- Insulates a 13.9 kV conductor through an earthed transformer cover and seals the oil in. Heights are from the sealing face, up positive.
- Conductor: 18 mm rod on the axis, from -116 to +85.2; its lower 1 mm stays bare for a lug.
- Earthed metal to enclose: 42 mm screen with end hoops, -21.5 to +34.5; a ring with arms at +22, whose six tabs emerge upward at 45 mm radius; three radial M5 inserts at +14, ending at 55.3 mm radius; a 2 mm wire link from each insert to the screen.
- Rubber elbow: cone 31 mm at +85, 32.5 mm at +38, ±0.15 mm; 48.5 mm collar below.
- Cover: 74 mm hole, gasket 108 x 76 x 4 mm, M10 studs on 123 mm.
- Creepage in oil at least 100 mm.
- Bail pull 500 N upward through two tabs.
- Outdoors from -25 °C; oil to 100 °C.
- 10,000 a year.

The body must grip and seal round a good deal of metal, so it is cast: silica-filled epoxy, gelled under pressure in a hot steel mould. 10,000 a year pays for that mould.

The mould parts round the rim at +14, level with the inserts. From there every face drafts away: 1° on the rim, 3° on the step, 0.5° on the collar. The tabs point along the pull.

The flange is 110 mm across, 1.5 mm inside the studs, and 28 mm thick to bury ring and inserts. A 73.5 mm step, 8 mm deep, centres the body in the hole.

Below it the shank runs 107 mm, from 55 to 31 mm. End, side and ledge give about 120 mm of creepage. Resin over the rod is 6.5 mm at both the shank's end and the cone's tip, before the 3 mm edge rounds.

The part in CadQuery (millimetres):

```python
"""Body. Heights here start 138 mm below the sealing face, up positive."""

import math
import cadquery as cq

LENGTH = 224
SHANK_Z, STEP_Z, SEAT_Z, FLANGE_Z, TIP_Z = 23, 130, 138, 166, 223
PARTING_Z = (SEAT_Z + FLANGE_Z) / 2
CONE_TIP_D, CONE_FOOT_D, CONE_L, COLLAR_D = 31, 32.5, 48, 48.5  # EN 50180 interface A
COLLAR_Z = LENGTH - CONE_L  # the interface's 48 include 1 mm of metal above the resin
FLANGE_D = 110  # for the DIN 42538 A clamp, four M10 studs on 123
STEP_D = 73.5  # centres the gasket and enters the 74 tank hole
SHANK_ROOT_D, SHANK_END_D = 55, 31
COLLAR_DRAFT, RIM_DRAFT, STEP_DRAFT = 0.5, 1, 3
EDGE_R, SMALL_R, FOOT_R = 3, 2, 0.5
SEAM = 0.2  # the mould's parting line round the rim
LIP_H = 0.8
LEAD_IN = 0.3
ROD_D, ROD_L = 18, LENGTH - LIP_H
STUD_L = 22
KEYS, KEY_IN, KEY_PITCH, KEY_R, KEY_DEPTH = 3, 8, 6, 2, 0.8  # ring grooves at both ends of the bond key and seal
SCREEN_D, SCREEN_T, SCREEN_H, SCREEN_Z = 42, 0.4, 55, 117  # from below the tank cover up into the collar
MESH_D, MESH_COLUMNS, MESH_ROWS, MESH_PITCH = 4.5, 24, 10, 5.3  # over half open: its thin webs follow the shrinking resin
WIRE_D, LINK_R, LINK_LEG = 2, 3, 15
SOLDER_GAP, SOLDER_W = 0.05, 0.8  # solder fills these rooms in the resin and is no piece
WIRE_OFF = WIRE_D / 2 + SOLDER_GAP  # from a wire's middle to the face that it is soldered on
SOLDER = WIRE_OFF + SCREEN_T / 2
HOOP_R, HOOP_IN = SCREEN_D / 2 - SCREEN_T - WIRE_OFF, 0.5  # a hoop sits in each end and hides the cut edge from the rod
HOOP_ZS = (SCREEN_Z + HOOP_IN, SCREEN_Z + SCREEN_H - HOOP_IN)
LINK_AT = SCREEN_D / 2 + WIRE_OFF
INSERTS, INSERT_ANGLE = 3, -60
INSERT_AF, INSERT_AT = 8, FLANGE_D / 2 + 0.3
INSERT_L, NECK_D, NECK_W, NECK_Z = 18, 6, 2.5, 3  # the neck anchors it in the resin
SPIGOT_D, SPIGOT_L = 5.1, 3  # pressed into the bail ring; knurled on the lathe and drawn plain
LINK_IN = 5
LINK_REACH = INSERT_AT - INSERT_L - SPIGOT_L + LINK_IN - LINK_AT
HEX_CHAMFER, HEX_LAND = 30, 0.05  # the chamfer begins just outside the flats
TABS, TAB_ANGLE, TAB_CIRCLE = 6, -90, 90
TAB_W, TAB_T, TAB_H, TAB_CORNER = 10, 1.5, 10, 1
RING_AF, RING_BORE, RING_DEPTH, TAB_R = 65, 54, 6, 1.5  # buried in the flange
ARM_FOOT = RING_AF / 2 + TAB_R  # between the ring's rounded corners and the bends
EAR_END = 5.5
EAR_AT, EAR_DROP = INSERT_AT - INSERT_L - TAB_T / 2, FLANGE_Z - RING_DEPTH - PARTING_Z
SPOKES = [INSERT_ANGLE + k * 360 / INSERTS for k in range(INSERTS)]
ARMS = [  # of the bail ring: direction, radius, height of the end
    *[(TAB_ANGLE + k * 360 / TABS, TAB_CIRCLE / 2, RING_DEPTH + TAB_H) for k in range(TABS)],
    *[(a, EAR_AT, -EAR_DROP - EAR_END) for a in SPOKES]]


def turn(degrees):
    return cq.Location((0, 0, 0), (0, 0, 1), degrees)


SCREEN_PLACE = cq.Location((0, 0, SCREEN_Z)) * turn(INSERT_ANGLE + 180 / INSERTS)  # its seam lies between two links
RING_PLACE = cq.Location((0, 0, FLANGE_Z - RING_DEPTH))
LINK_PLACES = [turn(a) * cq.Location((LINK_AT, 0, PARTING_Z)) for a in SPOKES]
INSERT_PLACES = [turn(a) * cq.Location(cq.Plane.named("YZ", (INSERT_AT - INSERT_L, 0, PARTING_Z))) for a in SPOKES]


def slope(degrees):
    return math.tan(math.radians(degrees))


def rounded(*outline):
    """A sketch from corners (x, y) or (x, y, edge radius)."""
    points = [corner[:2] for corner in outline]
    sketch = cq.Sketch().polygon(points + points[:1])
    for x, y, edge in (corner for corner in outline if len(corner) == 3):
        sketch = sketch.reset().vertices(cq.selectors.NearestToPointSelector((x, y, 0))).fillet(edge)
    return sketch.reset()


def turned(*outline):
    """A solid about Z, from corners (radius, height) or (radius, height, edge radius)."""
    return cq.Workplane("XZ").placeSketch(rounded(*outline)).revolve(360, (0, 0, 0), (0, 1, 0))


def hexagon(across, length):
    """A length of hexagon bar, its corners chamfered at both ends."""
    r, rise = across / 2, across / 4 * slope(HEX_CHAMFER)
    face, rim = r + HEX_LAND, 1.5 * r + HEX_LAND
    return (
        cq.Workplane()
        .polygon(6, across, circumscribed=True)
        .extrude(length)
        .rotate((0, 0, 0), (0, 0, 1), 30)
        .intersect(turned((0, 0), (face, 0), (rim, rise), (rim, length - rise), (face, length), (0, length)))
    )


def rod_outside():
    bar = ROD_D / 2
    keys = [KEY_IN + k * KEY_PITCH for k in range(KEYS)]
    rod = cq.Workplane(origin=(0, 0, STUD_L)).circle(bar).extrude(ROD_L - STUD_L)
    for key in keys:
        for z in (STUD_L + key, ROD_L - key):
            rod = rod.cut(cq.Solid.makeTorus(bar - KEY_DEPTH + KEY_R, KEY_R, cq.Vector(0, 0, z), cq.Vector(0, 0, 1)))
    return (
        rod.edges("%CIRCLE")
        .filter(lambda edge: abs(2 * edge.radius() - ROD_D) < 0.01)
        .sort(lambda edge: edge.Center().z)[1:-1]
        .fillet(KEY_R)  # no sharp edge stands in the field
    )


def make_earth_screen():
    screen = cq.Workplane().circle(SCREEN_D / 2).circle(SCREEN_D / 2 - SCREEN_T).extrude(SCREEN_H)
    column = (  # the resin bonds through the holes
        cq.Workplane("YZ", origin=((SCREEN_D - MESH_D) / 2, 0, SCREEN_H / 2))
        .rarray(1, MESH_PITCH, 1, MESH_ROWS)
        .circle(MESH_D / 2)
        .extrude(MESH_D)
    )
    for k in range(MESH_COLUMNS):
        screen = screen.cut(column.rotate((0, 0, 0), (0, 0, 1), (k + 0.5) * 360 / MESH_COLUMNS))
    return screen


def make_screen_link():
    """A link with the solder that holds it on the screen."""
    path = (
        cq.Workplane("XZ")
        .moveTo(0, -LINK_LEG)
        .lineTo(0, -LINK_R)
        .tangentArcPoint((LINK_R, LINK_R))
        .lineTo(LINK_REACH, 0)
    )
    link = cq.Workplane(origin=(0, 0, -LINK_LEG)).circle(WIRE_D / 2).sweep(path)
    solder = cq.Workplane(origin=(-SOLDER, 0, -LINK_LEG)).box(
        SOLDER, SOLDER_W, LINK_LEG - LINK_R, centered=(False, True, False))
    return link.union(solder)


def insert_outside():
    neck = cq.Workplane(origin=(0, 0, NECK_Z)).circle(INSERT_AF).circle(NECK_D / 2).extrude(NECK_W)
    spigot = (
        cq.Workplane(origin=(0, 0, -SPIGOT_L))
        .circle(SPIGOT_D / 2)
        .extrude(SPIGOT_L)
        .faces("<Z")
        .edges()
        .chamfer(LEAD_IN)
    )
    return hexagon(INSERT_AF, INSERT_L).cut(neck).union(spigot)


def bent_arm(at, end):
    """Strip from its foot on the ring out to that radius, bent up or down to that height."""
    half = TAB_T / 2
    inside = math.copysign(half, end)
    profile = rounded(
        (ARM_FOOT, -inside),
        (at + half, -inside, TAB_R + TAB_T),
        (at + half, end),
        (at - half, end),
        (at - half, inside, TAB_R),
        (ARM_FOOT, inside),
    )
    return (
        cq.Workplane("XZ", origin=(0, TAB_W / 2, 0))
        .placeSketch(profile)
        .extrude(TAB_W)
        .edges("|X and >Z" if end > 0 else "|X and <Z")
        .fillet(TAB_CORNER)
    )


def ring_outline():
    """The flat ring with the feet of its arms, all corners between them rounded."""
    flat, side = RING_AF / 2, TAB_W / 2
    feet = {a % 360 for a, at, end in ARMS}
    outline = []
    for k in range(2 * TABS):
        a = k * 180 / TABS
        corners = [(flat, flat * slope(90 / TABS), TAB_CORNER)]
        if a in feet:
            corners = [(flat, -side, TAB_CORNER), (ARM_FOOT, -side), (ARM_FOOT, side), (flat, side, TAB_CORNER)] + corners
        c, s = math.cos(math.radians(a)), math.sin(math.radians(a))
        outline += [(x * c - y * s, x * s + y * c, *edge) for x, y, *edge in corners]
    return rounded(*outline)


def make_bail_ring():
    ring = (
        cq.Workplane(origin=(0, 0, -TAB_T / 2))
        .placeSketch(ring_outline())
        .extrude(TAB_T)
        .cut(cq.Workplane(origin=(0, 0, -TAB_T)).circle(RING_BORE / 2).extrude(2 * TAB_T))
    )
    for a, at, end in ARMS:
        ring = ring.union(bent_arm(at, end).rotate((0, 0, 0), (0, 0, 1), a))
    return ring


def screen_cage():
    """All earthed metal as it is joined, with its fillets of solder."""
    cage = cq.Workplane(obj=make_earth_screen().val().moved(SCREEN_PLACE))
    for places, make in [(LINK_PLACES, make_screen_link), (INSERT_PLACES, insert_outside), ([RING_PLACE], make_bail_ring)]:
        piece = make().val()
        for place in places:
            cage = cage.union(cq.Workplane(obj=piece.moved(place)))
    for z in HOOP_ZS:  # hoops in the screen
        hoop = cq.Workplane("XZ").moveTo(HOOP_R, z).circle(WIRE_D / 2).revolve(360, (0, 0, 0), (0, 1, 0))
        solder = cq.Workplane(origin=(0, 0, z - SOLDER_W / 2)).circle(HOOP_R + SOLDER).circle(HOOP_R).extrude(SOLDER_W)
        cage = cage.union(hoop.union(solder))
    return cage


rim = FLANGE_D / 2 - SEAM
rim_edge = rim - (FLANGE_Z - PARTING_Z) * slope(RIM_DRAFT)
body = turned(
    (0, SHANK_Z),
    (SHANK_END_D / 2, SHANK_Z, EDGE_R),
    (SHANK_ROOT_D / 2, STEP_Z, SMALL_R),
    (STEP_D / 2 - (SEAT_Z - STEP_Z) * slope(STEP_DRAFT), STEP_Z, SMALL_R),
    (STEP_D / 2, SEAT_Z, FOOT_R),
    (rim_edge, SEAT_Z, EDGE_R),
    (rim, PARTING_Z - SEAM),
    (FLANGE_D / 2, PARTING_Z),
    (rim, PARTING_Z + SEAM),
    (rim_edge, FLANGE_Z, EDGE_R),
    (COLLAR_D / 2 + (COLLAR_Z - FLANGE_Z) * slope(COLLAR_DRAFT), FLANGE_Z, FOOT_R),
    (COLLAR_D / 2, COLLAR_Z, SMALL_R),
    (CONE_FOOT_D / 2, COLLAR_Z, FOOT_R),
    (CONE_TIP_D / 2, TIP_Z, EDGE_R),
    (0, TIP_Z),
)

result = body.cut(rod_outside()).cut(screen_cage())
```
